- Joins three copper bars electrically at one end of a rotor pole. Currents induced in the bars when the load jumps or is uneven then steady the rotor.
- Datum: the rotor's axis and the pole's end face. The bars are 6 mm in diameter, at 87 mm radius: one on the pole's middle line, one 16° to each side. They stand 4 mm out of the face.
- Below, a coil former's lip reaches up to 75 mm from the axis.
- Above, the pole's surface stands 94 mm above the axis at its middle and 88 mm above it at 32 mm aside. The part must not rise above it; the stator's bore is 95 mm in radius.
- It turns at 1,500 rpm beside hot windings.
- 12,000 a year: two on each of four poles.

Current leaves one bar and returns through the others, so this bridge should conduct at least as well as a bar. A bar has 28 mm² of section. Midway between two holes the plate measures 16.7 x 3 mm, or 50 mm², in the same pure copper.

The lower edge is straight, 76 mm from the axis, and clears the coil former by 1 mm. The upper edge is an arc of 93.5 mm radius. Over the plate's width of 64 mm it stays just under the pole's surface, so nothing reaches into the air gap.

The three holes are 6.1 mm, which leaves 0.05 mm round each bar for brazing alloy to creep into. At 3 mm thick, the plate lets the bars stand out by 1 mm, enough for a visible fillet.

It weighs about 25 g. At speed it pulls outward with 0.025 x 157² x 0.084 = 52 N, shared by three bars.

The outline is flat, so I laser-cut it from sheet.

The model, in CadQuery:

```python
"""Damper plate."""

import math
import cadquery as cq

STATOR_BORE = 190
AIR_GAP = 1
POLE_HALF = 32
SHOE_R = 72
CHEEK_WALL = 3
DAMPER_D = 6
DAMPER_R = 87
DAMPER_PITCH = 16
DAMPER_PLATE = 3


def polar(r, degrees):
    return (r * math.cos(math.radians(degrees)), r * math.sin(math.radians(degrees)))


DAMPERS = [polar(DAMPER_R, 90 + k * DAMPER_PITCH) for k in (-1, 0, 1)]

low = SHOE_R + CHEEK_WALL + 1
disc = cq.Workplane("YZ").circle(STATOR_BORE / 2 - AIR_GAP - 0.5).extrude(DAMPER_PLATE)
bars = cq.Workplane("YZ").pushPoints(DAMPERS).circle(DAMPER_D / 2 + 0.05).extrude(DAMPER_PLATE)
plate = (
    cq.Workplane("YZ")
    .center(0, low + 20 / 2)
    .rect(2 * POLE_HALF, 20)
    .extrude(DAMPER_PLATE)
    .intersect(disc)
    .cut(bars)
)

result = plate
```
